- Clamps the outer rings of a ball screw's bearing pair in an aluminium housing.
- Depths from the housing's rear face: bearing at 9 mm; full M32 × 1 thread down to 6 mm.
- The bearing's outer ring is 28 mm across, and its flat face begins at 23.2 mm. The seal inside that lies 0.4 mm back and must not be touched.
- A locknut 22 mm across turns with the screw inside, on the same axis.
- Another housing is bolted flat over the rear face, so nothing may stand out.
- A brass-tipped M4 screw meets the thread from below, 3.5 mm deep.
- Thrust on it: 2,375 N at peak, 6.1 kN in a crash.
- Tightened by hand from behind; 300 a year.

The thread ends short of the bearing, so the ring needs a plain nose to reach it. The nose is 27.5 mm across and 3.5 long; behind it come 5 mm of M32 × 1 thread with a 0.7 mm lead. Seated, the ring is 8.5 mm long in a 9 mm depth and stays 0.5 mm below the rear face.

A 23 mm bore leaves 0.5 mm round the locknut. The nose overhangs the seal by 0.1 mm without touching it. In a crash the nose carries 6.1 kN on 178 mm², or 34 MPa.

There is no room for a hexagon, so four 2 mm holes on a 27 mm circle take a pin spanner. The ring is turned from free-cutting steel bar and blackened. Nose, bore and thread are cut in one chucking, so the nose presses squarely on the bearing.

CAD program (CadQuery, mm):

```python
"""Retainer ring. z = 0 is the nose's face on the bearing, 9 mm deep in the housing; z points to the housing's rear face."""

import math
import cadquery as cq

DRILL_POINT = 140
LIP_D = 23
RING_D = 32
RING_L = 8.5
RING_NOSE_D = 27.5
RING_NOSE_L = 3.5
RING_LEAD = 0.7
PIN_HOLE, PIN_CIRCLE, PIN_DEEP = 2, 27, 3.5  # for a pin spanner


def turned(*outline):
    """A solid of revolution about z, from its (radius, z) outline."""
    return cq.Workplane("XZ").polyline(outline).close().revolve(360, (0, 0, 0), (0, 1, 0))


def point_length(d):
    return d / 2 / math.tan(math.radians(DRILL_POINT / 2))


bore, rim, lead = LIP_D / 2, RING_D / 2, RING_LEAD
ring = turned((bore, 0), (RING_NOSE_D / 2, 0), (RING_NOSE_D / 2, RING_NOSE_L), (rim - lead, RING_NOSE_L), (rim, RING_NOSE_L + lead), (rim, RING_L), (bore, RING_L))
pin_hole = turned((0, 0), (PIN_HOLE / 2, 0), (PIN_HOLE / 2, -PIN_DEEP), (0, -PIN_DEEP - point_length(PIN_HOLE))).val()
pin_holes = (
    cq.Workplane("XY", origin=(0, 0, RING_L))
    .polarArray(PIN_CIRCLE / 2, 0, 360, 4)
    .eachpoint(lambda loc: pin_hole.moved(loc))
)

result = ring.cut(pin_holes)
```
